Background: a farm drone has eight tubular arms, each with a wire loom inside that feeds a motor. Dust and water must not travel down the tube, and the loom must not rattle.

Design the part that closes the tube round the loom, near each end.
- Tube bore: 23 mm, smooth aluminium.
- Loom: 6.4 mm across, on the tube's axis.
- The loom already has plugs on it, so the part has to go on from the side.
- It is pushed in by hand and stays put under vibration without glue.
- It comes out again for repairs.
- Dew, fertiliser dust, summer heat.
- 48,000 a year.

A soft plug that holds by its own squeeze needs no fastening. EPDM stands the weather, and a plain disc can be cut from 6 mm sheet by water jet, which needs no die and takes a few seconds a piece. A steel-rule die won't do for 48,000 a year: the strip that leaves the slit is 1 mm wide and 6 mm deep, and would tear or jam between the rules.

The disc is 23.7 mm across for the 23 mm bore. Its hole is 6.4 mm, the size of the loom. A slit 1 mm wide runs from the hole to the rim, so the disc opens and slips over the loom from the side.

The tube then shuts the slit. Going from 23.7 to 23 mm shortens the rim by π × 0.7 = 2.2 mm. The slit takes up 1 mm of that, and the rest presses the rubber against tube and loom.

The model, in OpenSCAD:

```openscad
// Wire guide.

$fn = 192;

SQUEEZE = 0.7;
ARM_D = 25;
TUBE_WALL = 1;
GUIDE_T = 6;
GUIDE_SLIT = 1;
LOOM_D = 6.4;
EPS = 0.01;

module ring(bore, d, h) {
    linear_extrude(h, center = true)
        difference() {
            circle(d = d);
            circle(d = bore);
        }
}

difference() {
    ring(LOOM_D, ARM_D - 2 * TUBE_WALL + SQUEEZE, GUIDE_T);
    // opens to take the loom; the tube presses it shut
    translate([0, -GUIDE_SLIT / 2, -GUIDE_T / 2 - EPS])
        cube([ARM_D, GUIDE_SLIT, GUIDE_T + 2 * EPS]);
}
```
